Staff identify a rack-carrying robot from above by a number on its load plate. The number is printed in dark ink on a small separate piece, so that it can be renewed.

- It lies in a pocket in the aluminium load plate: 64 × 92 mm, corners of 3.5 mm radius, 4 mm deep, flat floor.
- Steel racks of up to 600 kg are set down on the load plate around it, and may slide a little. They must never touch the number.
- A worn piece must be easy to prise out with a thin blade, without harm to the pocket.
- The ground must be light, and must stand daily wiping and workshop cleaners.
- Demand is 1,000 a year, plus spares.

What protects the number is depth, not hardness. At 1 mm thick, the piece lies 3 mm below the face on which the racks stand, so a sliding rack passes over it.

It measures 60 × 88 mm, which leaves a gap of 2 mm all round for a blade. The corners have a radius of 1.5 mm and follow the pocket's at the same distance.

I use aluminium 5052-H32 sheet. It does not rust when the pocket holds water after cleaning, and 1 mm is stiff enough to come out in one piece. Laser cutting needs no tool and suits small batches of spares.

White paint gives the light ground for dark print. The piece has no holes: it is bonded to the pocket's floor, and a screw head would take room from the number.

CAD program (FreeCAD, mm):

```python
"""Label plate."""

import FreeCAD as App
import Part
from FreeCAD import Vector

LABEL_POCKET = (64, 92)
LABEL_R = 3.5
LABEL_T = 1


def grown(size, by):
    """Width, height and corner radius, that much larger all round."""
    return size[0] + 2 * by, size[1] + 2 * by, size[2] + by


w, h, r = grown((*LABEL_POCKET, LABEL_R), -2)
thickness = LABEL_T

plate = Part.makeBox(w, h, thickness, Vector(-w / 2, -h / 2, 0))
corners = [e for e in plate.Edges if abs(e.CenterOfMass.z - thickness / 2) < 1e-6]
plate = plate.makeFillet(r, corners)

result = plate
Part.show(result)
```
